A robot speaks to patients through a 102 mm loudspeaker in its chest. This part covers it: sound goes out, fingers stay out.

- It lies in a round recess of the speaker's ring, 145.3 mm across and 3.2 mm deep. Behind the recess the ring opens to 141 mm, which leaves a ledge about 2 mm wide all round.
- It must lie at least 1.5 mm below the ring's face, so that a passing trolley doesn't catch it.
- The speaker's frame lies about 11 mm behind the ledge. A hand pressing with 100 N on the middle must not reach it.
- At least 20% of the field in front of the speaker must be open.
- Black; wiped with disinfectant.
- 100 a year.

Stiffness at little thickness points to steel: a flat disc of DC01, 145 mm across and 1.2 mm thick, perforated and cut out on the laser, tumbled to take the edges off, then painted black. It lies 2 mm below the ring's face.

Holes of 3 mm stand in a triangular pattern 6 mm apart. That opens 7.07 / 31.2 mm² = 23% of the field, and 3 mm of metal between neighbours keeps the sheet stiff. Counting the perforated sheet as half as stiff as a plain one, 100 N in the middle bends it about 1.5 mm, well short of the speaker.

No hole's centre lies beyond 67.5 mm radius. The rim over the ledge therefore stays whole, and the bond can't creep into the holes.

The part in CadQuery (millimetres):

```python
"""Grille."""

import math
import cadquery as cq

GRILLE_D = 145
GRILLE_T = 1.2
GRILLE_HOLE = 3
GRILLE_PITCH = 6


def make_grille():
    rows = range(-15, 16)
    spots = [(GRILLE_PITCH * (i + j % 2 / 2), GRILLE_PITCH * j * math.sqrt(3) / 2) for i in rows for j in rows]
    holes = [(x, y) for x, y in spots if math.hypot(x, y) < GRILLE_D / 2 - 5]
    return (
        cq.Workplane("XY")
        .circle(GRILLE_D / 2)
        .pushPoints(holes)
        .circle(GRILLE_HOLE / 2)
        .extrude(GRILLE_T)
    )


result = make_grille()
```
